This is the hollow shaft of a small servo motor, 5,000 a year, which turns a ball nut at up to 3,000 rpm with 0.096 N m and passes 128 N of thrust, or 400 N at an end stop. Measured back from its front face, it takes the nut (10 mm body to 7 mm deep, then an M8 x 0.75 nose 4 mm long), two bearings of 10 mm bore (inner rings 12.9 mm across) from 8.45 to 18.55 mm with an M10 x 0.5 lock ring behind, a brittle ring magnet of 9 mm bore from 23.5 to 43.5 mm, a bearing of 6 mm bore (inner ring 8 mm across) from 51.5 to 55.5 mm, and a 4 mm encoder hub from 56.4 to 60.2 mm. A rod tail slides inside to 48.8 mm, its 6.3 mm guide to 48.5 mm with a 0.3 mm chamfer, and needs about 1 mm more; the front may be 16 mm across, and a screwdriver must turn the shaft from behind through a 4.5 mm hole.

Bearing seats, threads and a thin wall call for a strong steel, so the shaft is 42CrMo4, turned from 12 mm hexagon bar and ground between centres on its seats. The front keeps its flats for a spanner, with corners turned to 12.8 mm.

Outside diameters fall from front to rear: 10, 8.8, 6 and 4 mm. Every part on the outside slides on from behind, and the step behind the nut's cup takes rearward thrust. The magnet's seat is 0.2 mm under its bore, which leaves room for flexible glue, so that the warm shaft doesn't crack it.

Inside, behind the nut's thread, the bore is reamed to 6.5 mm as far as 49.4 mm from the front and ends 50 mm deep, 1.2 mm past the rod's tail. The thinnest section that takes thrust is the 10 mm seat over the M8 thread, 28 mm², where 400 N gives 14 MPa.

The closed rear end has a slot 1 mm wide and 1.2 mm deep for the screwdriver.

CAD program (FreeCAD, mm):

```python
"""Rotor shaft. Carries the ball nut in its front cup, whose flats take a key, and houses the screw; the rear slot moves the rod by hand.

The shaft's front face is at z = 0, and z points rearward. Sizes that end in _X are stations from the housing's front face, 6.5 mm ahead of the shaft's.
"""

import math
import FreeCAD as App
import Part
from FreeCAD import Vector

TAP_DRILL = {2: 1.6, 2.5: 2.05, 4: 3.3, 8: 7.25}
LEAD_IN = 0.3
GLUE_GAP = 0.04
PRESS = 0.005
MAGNET_GAP = 0.2  # on the shaft's diameter; flexible epoxy with spacer beads, cured at 60 C, lets the shaft grow inside a brittle ring magnet
STROKE = 30
SPARE = 1
OUT = 4.5
INNER_END, OUTER_END = -OUT - SPARE, STROKE + SPARE - OUT
REAM_SHORT = 0.6
NUT_X = 4.5
NUT_D = 10
NUT_LEN = 9
NUT_THREAD = 8
NUT_NOSE = 4
NUT_END_X = NUT_X + NUT_LEN + NUT_NOSE
OVERRUN = 1.2
WASHER_X = NUT_END_X + OUTER_END
WASHER_T = 0.5
BUMPER_H = 2
COLLAR_H = 1
SLEEVE_LEN = 2.3
COLLAR_X = WASHER_X + WASHER_T + BUMPER_H
THRUST_BORE = 10
THRUST_X = 15
SHIM_T = 0.1
INNER_X = THRUST_X - SHIM_T / 2
REAR_BORE = 6
REAR_X = 58
STACK_X = 30
MAGNET_BORE = 9
HUB_X = 62.9
HUB_BORE = 4
CUP_X, CUP_D, CUP_AF, SHAFT_END_X = 6.5, 12.8, 12, 69.5
CUP_TAP_DEPTH, CUP_DRILL_DEPTH = NUT_NOSE + 1.2, NUT_NOSE + 2.4
SHAFT_BORE, SHAFT_DRILL = 6.5, 6.3
SHAFT_FLOOR_X = COLLAR_X + COLLAR_H + SLEEVE_LEN - INNER_END + OVERRUN
LOCK_RELIEF_D = 9.2
LOCK_RELIEF_W = 1
LOCK_RELIEF_X = 24.6
HAND_SLOT_W, HAND_SLOT_DEPTH, CENTRE_D = 1, 1.2, 1.6


def contour(*corners):
    """Corners (diameter, z) of a turned outline; a third number chamfers that corner."""
    points = []
    for k, (d, z, *edge) in enumerate(corners):
        if not any(edge):
            points.append((d, z))
            continue
        for other in (corners[k - 1], corners[(k + 1) % len(corners)]):
            way = Vector((other[0] - d) / 2, other[1] - z, 0).normalize() * edge[0]
            points.append((d + 2 * way.x, z + way.y))
    return points


def half_section(points):
    """The face that a contour encloses, to revolve about z."""
    corners = [Vector(d / 2, 0, z) for d, z in points]
    return Part.Face(Part.makePolygon(corners + corners[:1]))


def hexagon(across_flats):
    radius = across_flats / 2 / math.cos(math.radians(30))
    corners = [Vector(radius * math.cos(math.radians(60 * k)), radius * math.sin(math.radians(60 * k)), 0) for k in range(6)]
    return Part.Face(Part.makePolygon(corners + corners[:1]))


def drill_point(d):
    return d / 2 / math.tan(math.radians(59))


SHAFT_LEN, CUP_DEPTH = SHAFT_END_X - CUP_X, NUT_X + NUT_LEN - CUP_X
SHAFT_OUTSIDE = [(d, x - CUP_X) for d, x in contour(
    (0, SHAFT_END_X), (HUB_BORE - GLUE_GAP, SHAFT_END_X, LEAD_IN), (HUB_BORE - GLUE_GAP, HUB_X), (REAR_BORE + PRESS, HUB_X, LEAD_IN), (REAR_BORE + PRESS, REAR_X),
    (MAGNET_BORE - MAGNET_GAP, REAR_X, 0.5), (MAGNET_BORE - MAGNET_GAP, STACK_X), (THRUST_BORE, STACK_X, LEAD_IN), (THRUST_BORE, INNER_X), (CUP_D, INNER_X), (CUP_D, CUP_X))]
SHAFT_CUP = contour((CUP_D, 0), (NUT_D, 0, LEAD_IN), (NUT_D, CUP_DEPTH), (NUT_THREAD, CUP_DEPTH))[1:]

pilot, floor = TAP_DRILL[NUT_THREAD], SHAFT_FLOOR_X - CUP_X
bore = [(NUT_THREAD, CUP_DEPTH + CUP_TAP_DEPTH), (pilot, CUP_DEPTH + CUP_TAP_DEPTH), (pilot, CUP_DEPTH + CUP_DRILL_DEPTH),
        (SHAFT_BORE, CUP_DEPTH + CUP_DRILL_DEPTH + drill_point(pilot - SHAFT_BORE)), (SHAFT_BORE, floor - REAM_SHORT),
        (SHAFT_DRILL, floor - REAM_SHORT), (SHAFT_DRILL, floor), (0, floor)]
turned = half_section(SHAFT_OUTSIDE + SHAFT_CUP + bore).revolve(Vector(0, 0, 0), Vector(0, 0, 1), 360)
shaft = hexagon(CUP_AF).extrude(Vector(0, 0, SHAFT_LEN)).common(turned)

relief_base = Vector(0, 0, LOCK_RELIEF_X - CUP_X)
relief = Part.makeCylinder(CUP_D / 2, LOCK_RELIEF_W, relief_base).cut(Part.makeCylinder(LOCK_RELIEF_D / 2, LOCK_RELIEF_W, relief_base))
shaft = shaft.cut(relief)

centre_depth = CENTRE_D / 2 / math.tan(math.radians(30))
shaft = shaft.cut(Part.makeCone(0, CENTRE_D / 2, centre_depth, Vector(0, 0, SHAFT_LEN - centre_depth)))
shaft = shaft.cut(Part.makeBox(CUP_D, HAND_SLOT_W, HAND_SLOT_DEPTH, Vector(-CUP_D / 2, -HAND_SLOT_W / 2, SHAFT_LEN - HAND_SLOT_DEPTH)))

result = shaft.removeSplitter()
Part.show(result)
```
